On a robot's upper arm, the last clip of a 34.5 mm cable conduit has to point the free loop away from the arm, so that it can follow the elbow. We need the piece between clip and arm. The arm offers a round machined seat 17 mm across with an M6 thread in its centre. The clip has a flat tab 15 mm wide with one hole for an M6 screw, and must sit tilted 30° out of the seat's plane, with its screw no more than 35 mm from the arm's. The loop tugs at the clip with every elbow movement, and coolant splashes on it. The yearly need is 600.

A strip with a single bend does this job: laser cut from 4.76 mm S235, bent 30° on the brake with a 5 mm inside radius, and painted. A casting or a milled block would only add cost.

The strip is 18 mm wide, just over the seat it stands on, and its foot ends in a half round. A 6.6 mm hole there takes the arm's screw, 17 mm from the bend. With one screw the bracket can be turned to aim the loop before it is tightened.

The raised leg carries an M6 thread 12 mm past the bend. The clip's tab needs 7.5 mm of flat on that side, so 4.5 mm remain. The sheet gives the thread nearly five turns, so no loose nut is needed behind the leg. The two screws end up about 30 mm apart.

CAD program (CadQuery, mm):

```python
"""Conduit bracket."""

import cadquery as cq

CLEARANCE = {3: 3.4, 4: 4.5, 5: 5.5, 6: 6.6, 8: 9, 10: 11}
BRACKET_SHEET = 4.76
BRACKET_WIDTH = 18
BRACKET_BEND_R = 5
BRACKET_RISE = 30
BRACKET_FOOT, BRACKET_LEG = 17, 12  # from the bend to each screw

BRACKET_BEND_Z = BRACKET_SHEET + BRACKET_BEND_R

half = BRACKET_WIDTH / 2

foot = (
    cq.Workplane("XY")
    .moveTo(BRACKET_FOOT, half)
    .lineTo(0, half)
    .threePointArc((-half, 0), (0, -half))
    .lineTo(BRACKET_FOOT, -half)
    .close()
    .extrude(BRACKET_SHEET)
    .faces(">Z")
    .workplane(origin=(0, 0, 0))
    .hole(CLEARANCE[6])
)

bend = (
    cq.Workplane("YZ", origin=(BRACKET_FOOT, 0, 0))
    .center(0, BRACKET_SHEET / 2)
    .rect(BRACKET_WIDTH, BRACKET_SHEET)
    .revolve(
        BRACKET_RISE,
        (0, BRACKET_BEND_Z - BRACKET_SHEET / 2),
        (-1, BRACKET_BEND_Z - BRACKET_SHEET / 2),
    )
)

leg = (
    cq.Workplane("XY", origin=(BRACKET_FOOT, 0, 0))
    .box(BRACKET_LEG + half, BRACKET_WIDTH, BRACKET_SHEET, centered=(False, True, False))
    .edges("|Z and >X")
    .fillet(3)
    .faces(">Z")
    .workplane(origin=(BRACKET_FOOT + BRACKET_LEG, 0, 0))
    .hole(2 * 3)
    .rotate((BRACKET_FOOT, 0, BRACKET_BEND_Z), (BRACKET_FOOT, -1, BRACKET_BEND_Z), BRACKET_RISE)
)

result = foot.union(bend).union(leg)
```
